This sleeve is the soft tread of a roller on a pool-cleaning robot. It sweeps wet tiles and helps the robot grip them. All radii are from the roller's axis.

Requirements:
- It sits on a plastic tube of 63 mm outside diameter and 140 mm length, and covers all of it.
- The floor lies 52.5 mm below the axis, a height that the robot's tracks set. The sleeve must press lightly on the floor when wet.
- The hull's wall is 56 mm from the axis and must not be touched.
- Drag at the floor is up to 12 N. The sleeve may not slip on its tube.
- It wears, so it must be replaceable by hand, without glue.
- It lives in chlorinated water and dries out in store.

Need: 8,000 a year.

Grip on wet tile asks for a foam that soaks up water and turns soft, so I choose open-cell PVA. It comes as tube, and sawing it to 140 mm is the only operation.

The outside is 104 mm before the tube stretches it. PVA shrinks as it dries, so the order must say that all sizes are those of the wet foam. Stretched from its 58 mm bore onto the 63 mm tube, foam that keeps its cross-section grows by about 1.4 mm all round, to a radius of √(52² − 29² + 31.5²) = 53.4 mm. That presses it 0.9 mm into the floor, a light touch, and still leaves 2.6 mm to the hull.

The bore is 58 mm on a 63 mm tube, a stretch of 8.6%, and this alone holds the sleeve. Drag of 12 N at 52.5 mm is 0.63 N m, or 20 N at the tube's surface. Over 27,700 mm² and with a friction coefficient of 0.3, that needs a grip of only 2.4 kPa. Whether worn, wet foam keeps that much is to be tested.

Dry PVA is hard, so a sleeve must be soaked soft before it is pulled onto its tube, and again after store before the robot runs. Whether it can dry on the tube, stretched, without splitting is also to be tested.

The ends are plain, so a sleeve fits either way round.

CAD program (FreeCAD, mm):

```python
"""Foam sleeve, drawn wet, before the tube stretches it. The roller's axis is z; the sleeve begins 8 mm from the origin."""

import FreeCAD as App
import Part
from FreeCAD import Vector

FOAM_D, FOAM_BORE, TUBE_FROM, TUBE_TO = 104, 58, 8, 148

start = Vector(0, 0, TUBE_FROM)
foam = Part.makeCylinder(FOAM_D / 2, TUBE_TO - TUBE_FROM, start)
bore = Part.makeCylinder(FOAM_BORE / 2, TUBE_TO - TUBE_FROM, start)
sleeve = foam.cut(bore)

result = sleeve
Part.show(result)
```
